We need a guard over the front bumper of a radio-controlled mower. It protects two work lamps from branches and carries them.

Take the bumper tube's axis as datum; the tube is 32 mm across. Two flat arms run rearward from it. Their tops are 15 mm above the axis, and their outer faces lie 205 mm either side of the middle. The chassis begins 130 mm behind the axis.

The lamps sit 120 mm either side of the middle. Each has an oblong lens of 88 × 42 mm that stands 4 mm out from its mounting face, a body of 134 × 50 mm that reaches 22 mm behind that face, and two M4 threads 116 mm apart. They must come out without removing the guard.

Allow for a branch pressing with 500 N along the whole front face, plus rain and mud. 300 a year.

One piece of 2 mm DC01 sheet, laser-cut and folded three times, makes a hood from the arms to the bumper. A 16 mm lip rests on the arms, the rear wall rises from it, and the front falls onto the tube. The hood is welded to the arms and the tube, then painted against rain and mud. The guard is 410 mm wide, so it ends flush with the arms' outer faces, and it reaches 111 mm behind the axis.

The ends stay open: a lamp goes in from the side and sits behind the sheet, with its lens behind a 90 × 44 mm window. Water drains below.

With the lamp straight against the sheet, the lens stands 2 mm proud, and a branch can press on it. So each of the lamp's two M4 × 12 screws passes through a 4 mm spacer between lamp and sheet: this sets the lens 2 mm below the surface, and 6 mm of each screw is left for the lamp's thread.

The front spans about 106 mm. Under 500 N it bends by 13 N m. Between windows and screw holes 212 mm of width is left, which gives 94 MPa.

The front leans back 40 degrees from upright, so the lamps point partly upward. How well they light the ground is to be tested.

CAD program (CadQuery, mm):

```python
"""Front guard. x runs to the rear, y to the right, z up; the bumper tube's axis lies at x = -690, z = 403."""

import math
import cadquery as cq

SHEET = 2
CLEAR = {3: 3.4, 4: 4.5, 5: 5.5, 6: 6.6, 8: 9, 10: 11, 12: 13.5, 16: 16.5}  # clearance holes
BUMPER_D = 32
BUMPER_X = -690
BUMPER_Z = 403
ARM_H = 30
GUARD_W, GUARD_FOOT, GUARD_REAR, GUARD_FRONT, GUARD_LIP = 410, -595, (-613, 487), (-636, 496), 16
LAMP_Y, LAMP_DOWN, LAMP_L, LAMP_H, LAMP_SCREWS = 120, 52, 90, 44, 116


def outline(plane, *corners):
    """A closed wire on the plane through corners (x, y, radius); the first corner is sharp."""
    points = [cq.Vector(x, y) for x, y, _ in corners]
    wire = cq.Workplane(plane).moveTo(points[0].x, points[0].y)
    for k in range(1, len(corners)):
        here, radius = points[k], corners[k][2]
        if not radius:
            wire = wire.lineTo(here.x, here.y)
            continue
        back, on = (points[k - 1] - here).normalized(), (points[(k + 1) % len(points)] - here).normalized()
        half = math.acos(max(-1, min(1, back.dot(on)))) / 2
        reach = radius / math.tan(half)
        start, end = here + back * reach, here + on * reach
        middle = here + (back + on).normalized() * (radius / math.sin(half) - radius)
        wire = wire.lineTo(start.x, start.y).threePointArc((middle.x, middle.y), (end.x, end.y))
    return wire.close()


def folded(plane, thickness, *points):
    """The section of a folded sheet: one face runs through the points, and the metal lies to their left."""
    radius = thickness
    points = [cq.Vector(*p) for p in points]
    ways = [(b - a).normalized() for a, b in zip(points, points[1:])]
    near, far = [], []
    for point, before, after in zip(points, ways[:1] + ways, ways + ways[-1:]):
        left = cq.Vector(-before.y - after.y, before.x + after.x).normalized()
        other = point + left * (thickness / left.dot(cq.Vector(-after.y, after.x)))
        turn = before.cross(after).z
        radii = (0, 0) if abs(turn) < 1e-9 else (radius + thickness, radius) if turn > 0 else (radius, radius + thickness)
        near.append((point.x, point.y, radii[0]))
        far.append((other.x, other.y, radii[1]))
    return outline(plane, *near, *far[::-1])


def guard_face():
    """The direction in which the guard's front falls from its top edge to the bumper, and its length."""
    dx, dz = BUMPER_X - GUARD_FRONT[0], BUMPER_Z - GUARD_FRONT[1]
    distance = math.hypot(dx, dz)
    radius = BUMPER_D / 2 + SHEET
    angle = math.atan2(dz, dx) - math.asin(radius / distance)
    return cq.Vector(math.cos(angle), math.sin(angle)), math.sqrt(distance ** 2 - radius ** 2) + 2


def lamp_plane(y):
    """A place on the guard's front: x runs across the machine, z out of the sheet."""
    way = guard_face()[0]
    return cq.Plane(
        origin=(GUARD_FRONT[0] + way.x * LAMP_DOWN, y, GUARD_FRONT[1] + way.y * LAMP_DOWN),
        xDir=(0, 1, 0),
        normal=(way.y, 0, -way.x),
    )


def make_front_guard():
    way, length = guard_face()
    foot = BUMPER_Z + ARM_H / 2 + SHEET
    guard = folded(
        "XZ",
        SHEET,
        (GUARD_FOOT + GUARD_LIP, foot),
        (GUARD_FOOT, foot),
        GUARD_REAR,
        GUARD_FRONT,
        (GUARD_FRONT[0] + way.x * length, GUARD_FRONT[1] + way.y * length),
    ).extrude(GUARD_W / 2, both=True)
    for y in (-LAMP_Y, LAMP_Y):
        openings = (
            cq.Workplane(lamp_plane(y))
            .slot2D(LAMP_L, LAMP_H)
            .pushPoints([(-LAMP_SCREWS / 2, 0), (LAMP_SCREWS / 2, 0)])
            .circle(CLEAR[4] / 2)  # for M4 x 12, each with a 4 mm spacer behind the sheet
            .extrude(-SHEET)
        )
        guard = guard.cut(openings)
    return guard


result = make_front_guard()
```
